Four cuvettes slide through a spectrophotometer's beam inside this part, which keeps out room light and catches spilt water or ethanol. From the middle of its underside (x right, y rear, z up, mm) it meets M4 pillars at (±32, ±28), an 8 mm drain at (11.5, 0), a 12 N ball plunger in an M5 nut at (-5.5, 0), 5.92 mm guide rods at x -23 and 12, z 11, with M3 front screws, a 6 mm pull rod at x -5.5, z 21.5, and on the beam (y 0, z 43) a 20 mm grommet at right and the detector at left, with fixings at y ±19.5, z 43 and y ±35, z 39, and a shutter's pivot at y -22, z 61 and stop at y -15.4, z 48.5. The 66.4 mm carriage moves 45 mm and stops 0.3 mm beyond each end under 10 N; a 5 mm foam ring, 85 × 106 inside and 97 × 118 outside, hangs down to z 66; yearly need 2,000.

One box has to shut out light, hold spills and stop the carriage. It is laser-cut from 1.5 mm DC01 steel, folded, and painted matt black against stray light and rust.

The inside length is 66.4 + 45 + 2 × 0.3 = 112 mm, so the end walls themselves are the stops. The open rim, 91 × 115 mm outside, lands within the foam ring and squeezes it by 1.5 of its 5 mm.

The guide rods' holes are 3.4 mm in front, for screws, and 6.1 mm at the rear, where the rods can slide. An error in the folded length therefore doesn't strain them. The pull rod's hole is 7.4 mm, so the rod runs clear of the steel.

The drain hole is 7 mm over an 8 mm bore: its edge overhangs by 0.5 mm and drips fall into the drain, not into the joint. The detector looks through a 9 mm aperture. Folding leaves open seams and reliefs at the corners, which must be sealed afterwards.

The part in CadQuery (millimetres):

```python
"""Chamber."""

import cadquery as cq


def grid(centre, dx, dy):
    return [cq.Vector(*centre) + cq.Vector(i * dx / 2, j * dy / 2) for j in (-1, 1) for i in (-1, 1)]


SHEET = 1.5
BEAM_Y = -92
BEAM_Z = 95
CHAMBER_AT, CHAMBER_Z, CHAMBER = cq.Vector(-70.5, BEAM_Y), 52, (91, 115, 67.5)
CHAMBER_SCREWS = grid((0, 0), 64, 56)
DRAIN_AT, DRAIN_D = cq.Vector(-59, BEAM_Y), 8  # spills leave by a hollow pillar, which the carriage always shades
ROD_X = -76
ROD_Z = 73.5
ROD_D = 6
GUIDE_Z = 63
GUIDE_PITCH = 35
GUIDE_D = 6
SHUTTER_AT = cq.Vector(-114, 113)
SHUTTER_PORT = (cq.Vector(BEAM_Y, BEAM_Z) - SHUTTER_AT).normalized()
SHUTTER_STOP = SHUTTER_AT + SHUTTER_PORT * 13 + cq.Vector(-SHUTTER_PORT.y, SHUTTER_PORT.x) * -5.5
APERTURE = 9
DETECTOR_DROP = -4
DETECTOR_SCREWS = [cq.Vector(x, 0) for x in (-19.5, 19.5)]
SHIELD = (44, 56, 17)
SHIELD_SCREWS = [cq.Vector(s * (SHIELD[1] / 2 + 7), DETECTOR_DROP) for s in (-1, 1)]
TUBE_GROMMET = 20

LOW = (True, True, False)


def channel(width, run, height, t):
    """A sheet bent up at both sides, running along Y."""
    outer = cq.Workplane("XY").box(width, run, height, centered=LOW).edges("|Y and <Z").fillet(2 * t)
    inner = (
        cq.Workplane("XY", origin=(0, 0, t))
        .box(width - 2 * t, run, height, centered=LOW)
        .edges("|Y and <Z")
        .fillet(t)
    )
    return outer.cut(inner)


def tray(size, t):
    """A bent box, open upward, with lapped and relieved corners."""
    length, width, height = size
    x, y = (length - t) / 2, (width - t) / 2
    sides = (
        cq.Workplane("XY", origin=(0, 0, 2.5 * t))
        .pushPoints([(-x, 0), (x, 0)])
        .box(t, width - 2 * t - 0.4, height - 2.5 * t, centered=LOW)
    )
    ends = (
        cq.Workplane("XY", origin=(0, 0, 2.5 * t))
        .pushPoints([(0, -y), (0, y)])
        .box(length, t, height - 2.5 * t, centered=LOW)
    )
    return (
        channel(length, width - 4 * t, height, t)
        .union(channel(width, length - 4 * t, height, t).rotate((0, 0, 0), (0, 0, 1), 90))
        .union(sides)
        .union(ends)
    )


def drill(plane, points, d, depth):
    return cq.Workplane(plane).pushPoints(points).circle(d / 2).extrude(depth)


chamber = tray(CHAMBER, SHEET)

# floor
rod_x = ROD_X - CHAMBER_AT.x
chamber = (
    chamber.cut(drill("XY", CHAMBER_SCREWS, 4.5, SHEET))
    .cut(drill("XY", [(rod_x, 0)], 6.4, SHEET))
    .cut(drill("XY", [DRAIN_AT - CHAMBER_AT], DRAIN_D - 1, SHEET))
)

# front and rear walls
guides = [(rod_x + s * GUIDE_PITCH / 2, GUIDE_Z - CHAMBER_Z) for s in (-1, 1)]
chamber = (
    chamber.cut(drill("XZ", guides, 3.4, CHAMBER[1]))
    .cut(drill("XZ", guides, GUIDE_D + 0.1, -CHAMBER[1]))
    .cut(drill("XZ", [(rod_x, ROD_Z - CHAMBER_Z)], ROD_D + 1.4, CHAMBER[1]))
)

# left and right walls
beam = cq.Vector(BEAM_Y, BEAM_Z)
left = [(beam, APERTURE), (SHUTTER_AT, 4.2), (SHUTTER_STOP, 3), *[(beam + p, 4.2) for p in DETECTOR_SCREWS + SHIELD_SCREWS]]
for s, holes in ((1, [(beam, TUBE_GROMMET)]), (-1, left)):
    for p, d in holes:
        chamber = chamber.cut(drill("YZ", [p - cq.Vector(BEAM_Y, CHAMBER_Z)], d, s * CHAMBER[0]))

result = chamber
```
